Between a marker's barrel and its nib sits the nose: it holds the nib, closes the barrel and carries the cap. z runs forward from the barrel's end face.

- Barrel: polypropylene, bore 7.1 mm, straight for 3 mm, outside 9.1. The joint must be permanent and tight.
- Reservoir: 5.4 mm across, its front at z = 4.
- Nib: 5 mm across, with a 3 mm shank behind a shoulder at z = 5. Writing must not push it in.
- Cap: bore 7.6 mm up to z = 3, narrowing to a sealing land of 7.1 mm from z = 12.3 to 14.0. Three round pips of radius 1.2 at z = 1.8 reach in to radius 3.61, and should click.
- The barrel must take in air as ink leaves, yet nothing may dry out under the cap in six months.

200,000 a year.

The nose must seal twice and still let the barrel breathe. It is polypropylene like the barrel, so the two weld.

The 7.1 mm plug enters the barrel. Behind the end face a step of 7.5 mm, 1.2 mm long, stands 0.2 mm proud a side and melts as the nose is spun. The mould is gated on that step, where the stub melts away.

In front, a lip 7.24 mm outside and 0.75 mm thick presses into the 7.1 mm land. It is thin so that it gives by the 0.14 mm of overlap. The cavity forms it in one piece, since a seam there would leak. Slides form only the weld's step and a shallow groove at z = 1.8, where the pips click in.

Inside, a ledge from z = 4 to 5 takes the nib's shoulder. The neck ahead of it starts at 4.8 mm and grips the 5 mm nib. Two grooves 1.2 mm wide run past ledge and nib. They open inside the lip, so the cap closes them too.

The model, in CadQuery:

```python
"""Marker nose. Holds the nib and carries the cap; its plug is spin-welded in the barrel"""

import math

import cadquery as cq

RIB_DRAFT = 0.6
GAP = 0.2  # between mouldings
LEAD_IN = 0.3  # at the mouth of a bore
PLAY = 0.1
BARREL_R = 4.55
MARKER_WALL = 1.0
CAP_SEAT_R, PLUG_L, NOSE_L, NECK_Z = 3.8, 3, 13.5, 11  # from NECK_Z on, the nose is a thin lip
SEAL_R = 3.55
SEAL_TIGHT = 0.14
SEAL_LIP = 0.75
MELT, MELT_L = 0.2, 1.2  # shear joint of the spin weld: what melts on each side, over what length
PIP, PIP_Z, PIP_R = 0.14, 1.8, 1.2  # three pips in the cap snap into a groove of the nose
NIB_D = 5
NIB_SHANK = (3, 5)
BREATHER_W = 1.2  # two grooves beside the nib, inside the cap's seal, through which the barrel breathes
RESERVOIR, NIB_SUNK = (5.4, 52), 4  # the reservoir stands in the tail, and the nib's shank is stuck into it


def level(z):
    return cq.Workplane("XY", origin=(0, 0, z))


def strip(workplane, radius, width):
    """A strip across the axis, with its ends rounded to the radius."""
    x, y = math.sqrt(radius**2 - width**2 / 4), width / 2
    return (
        workplane.moveTo(x, -y)
        .threePointArc((radius, 0), (x, y))
        .lineTo(-x, y)
        .threePointArc((-radius, 0), (-x, -y))
        .close()
    )


def nose_bore():
    """The room of the reservoir, the ledge that the nib's shoulder stands on, the neck that grips the nib, the inside of the lip, and the air grooves."""
    bore, shank, nib, lip = RESERVOIR[0] / 2 + 0.1, NIB_SHANK[0] / 2 + GAP, (NIB_D - GAP) / 2, SEAL_R + SEAL_TIGHT / 2 - SEAL_LIP
    room = (
        cq.Workplane("XZ")
        .polyline([(0, -PLUG_L), (bore + 0.1, -PLUG_L), (bore, NIB_SUNK), (shank, NIB_SUNK), (shank, NIB_SHANK[1]), (nib, NIB_SHANK[1]),
                   (nib + 0.06, NECK_Z - LEAD_IN), (nib + LEAD_IN, NECK_Z), (lip - 0.05, NECK_Z), (lip, NOSE_L), (0, NOSE_L)])
        .close()
        .revolve(360, (0, 0, 0), (0, 1, 0))
    )
    # through the ledge, and along the neck
    ledge = strip(level(NIB_SUNK), bore, BREATHER_W).extrude(NIB_SHANK[1] - NIB_SUNK)
    neck_l = NECK_Z - NIB_SHANK[1]
    draft = neck_l * math.tan(math.radians(RIB_DRAFT))
    neck = strip(level(NIB_SHANK[1]), lip - 0.05 - draft, BREATHER_W - 2 * draft).workplane(offset=neck_l)
    neck = strip(neck, lip - 0.05, BREATHER_W).loft(ruled=True)
    return room.union(ledge).union(neck)


plug, seat, seal = BARREL_R - MARKER_WALL, CAP_SEAT_R - PLAY / 2, SEAL_R + SEAL_TIGHT / 2
profile = (
    cq.Sketch()
    .polygon([(0, -PLUG_L), (plug - LEAD_IN, -PLUG_L), (plug, LEAD_IN - PLUG_L), (plug, -MELT_L - MELT), (plug + MELT, -MELT_L), (plug + MELT, 0),
              (seat, 0), (seat, PLUG_L), (seal, NECK_Z), (seal, NOSE_L - LEAD_IN), (seal - 0.15, NOSE_L), (0, NOSE_L), (0, -PLUG_L)])
    .push([(seat - PIP + PIP_R, PIP_Z)])
    .circle(PIP_R + 0.02, mode="s")
    .reset()
    .vertices(cq.selectors.BoxSelector((0.1, PIP_Z - 0.8, -1), (BARREL_R, PIP_Z + 0.8, 1)))
    .fillet(1)
    .reset()
)
nose = (
    cq.Workplane("XZ")
    .placeSketch(profile)
    .revolve(360, (0, 0, 0), (0, 1, 0))
    .cut(nose_bore())
)

result = nose
```
